- Holds the outer ring of a 90 × 130 × 16 mm crossed-roller bearing in a robot's forearm joint.
- The housing has a recess 152 mm across and 15.2 mm deep from its front face. The bearing stands 3.2 mm proud of the recess floor, inside an O-ring of 1.5 mm cord that needs a cover.
- Eight M4 threads in the floor, on a 142 mm circle.
- A 100 mm hub turns in the middle; grease must be kept in with a 100 × 110 × 5 mm lip seal.
- The forearm turns 1.5 mm ahead of the front face, so nothing may stand out.
- Tilting moment on the bearing up to 400 N·m.
- 3,000 a year.

One ring can clamp the bearing, hold the seal and cover the O-ring. All its faces are round, so it is turned from thick-walled 6061 tube, drilled in a jig and anodised.

It is 15 mm long. A 130 mm counterbore, 3 mm deep, slips over the proud bearing, and a lip down to 118 mm presses on the outer ring only. The ring stands 0.2 mm off the housing floor, so the screws clamp the bearing and not the housing.

At the front a 110 mm seat, 5 mm deep, takes the seal; behind it a 102 mm bore clears the hub. Outside, the front is stepped down to 128 mm, which leaves a 9 mm flange where the screw heads end 2 mm below the front.

The tilt gives 4 × 400 / (8 × 0.142) = 1.4 kN on the worst screw, well within an M4's preload.

The part in CadQuery (millimetres):

```python
"""Roll retainer. z = 0 is its rear face, 0.2 mm off the floor of the housing's recess; its front, flush with the housing's, is at z = 15."""

import cadquery as cq

CLEAR = {3: 3.4, 4: 4.5, 5: 5.5, 6: 6.6, 8: 9, 10: 11, 16: 18}
LEAD = 0.5
ROLL_BEARING_OUTSIDE = 130
DRUM_FRONT = 228
ROLL_MOTOR_ANGLE = 166
RETAINER_X = 213

front = DRUM_FRONT - RETAINER_X
seat = ROLL_BEARING_OUTSIDE / 2

# (radius, z), with a lead-in on each free edge
outside = [
    (151 / 2 - LEAD, 0),
    (151 / 2, LEAD),
    (151 / 2, 9 - LEAD),
    (151 / 2 - LEAD, 9),
    (128 / 2, 9),
    (128 / 2, front - LEAD),
    (128 / 2 - LEAD, front),
]
inside = [
    (seat + LEAD, 0),
    (seat, LEAD),
    (seat, 3),
    (118 / 2 + LEAD, 3),
    (118 / 2, 3 + LEAD),
    (118 / 2, 4.5),
    (102 / 2 + LEAD, 4.5),
    (102 / 2, 4.5 + LEAD),
    (102 / 2, 10 - LEAD),
    (102 / 2 + LEAD, 10),
    (110 / 2, 10),
    (110 / 2, front - LEAD),
    (110 / 2 + LEAD, front),
]

retainer = (
    cq.Workplane("XZ")
    .polyline(outside + inside[::-1])
    .close()
    .revolve(360, (0, 0, 0), (0, 1, 0))
)

screws = (
    cq.Workplane("XY")
    .polarArray(142 / 2, ROLL_MOTOR_ANGLE + 22.5, 360, 8)
    .circle(CLEAR[4] / 2)
    .extrude(10)
)

result = retainer.cut(screws)
```
